A robot's base has a connector plate at the rear, with a window through which the encoder battery board comes out. Please design the hatch that closes this window and carries the board.

Take the window's centre as datum. The window is 106 mm wide and 76 mm high. Round it are four M4 threads at (±60, ±44). A rubber gasket, squeezed to 2.4 mm, lies between plate and hatch. A socket's lower edge runs 58.5 mm above the centre.

The board measures 100 x 70 mm and has holes at (±45, ±30). It sits on four bought standoffs, 4.2 mm across, 10 mm long and tapped M3 right through, and must come out with the hatch. Its screws are set in a thread lock that also seals.

The load is only the board and its two cells. Coolant mist and swarf reach the outside, and fitters handle the hatch without gloves. 300 a year.

A flat plate is enough: DC01 sheet, 3 mm thick, laser cut to 136 x 104 mm with 8 mm corners. That laps the window by 15 mm at the sides and 14 mm above and below, so the gasket has a full land round the screws. The upper edge stays 6.5 mm clear of the socket.

The four screw holes are 4.8 mm, wide for M4, so the hatch drops onto its threads without fitting.

The standoffs are pressed in, which leaves no screw heads outside. A laser-cut hole is too rough for that, so these four are drilled and reamed to 4.2 mm in a jig. Hole and standoff are then of one size, and the press alone may not hold, so each standoff goes in with a retaining compound. The compound keeps the mist out round the standoffs, and the screws' thread lock keeps it out inside them. Set flush with the outer face, the standoffs hold the board 7 mm behind the plate, inside the window's outline.

Tumbling breaks the edges for bare hands, and black powder coat keeps off rust. The coat would narrow the reamed holes by over 0.1 mm, so they are plugged while it goes on, and the standoffs are fitted afterwards.

CAD program (CadQuery, mm):

```python
"""Battery hatch."""

import cadquery as cq

COARSE_M4 = 4.8

QUARTERS = ((1, 1), (-1, 1), (-1, -1), (1, -1))
SHEET = 3
STANDOFF = (4.2, 10)
HATCH_HALF = (68, 52)
HATCH_SCREWS = [(60 * i, 44 * j) for i, j in QUARTERS]
BOARD_SCREWS = [(45 * i, 30 * j) for i, j in QUARTERS]

result = (
    cq.Workplane("XY")
    .box(2 * HATCH_HALF[0], 2 * HATCH_HALF[1], SHEET, centered=(True, True, False))
    .edges("|Z")
    .fillet(8)
)
for spots, size in ((HATCH_SCREWS, COARSE_M4), (BOARD_SCREWS, STANDOFF[0])):
    result = result.cut(
        cq.Workplane("XY").pushPoints(spots).circle(size / 2).extrude(SHEET)
    )
```
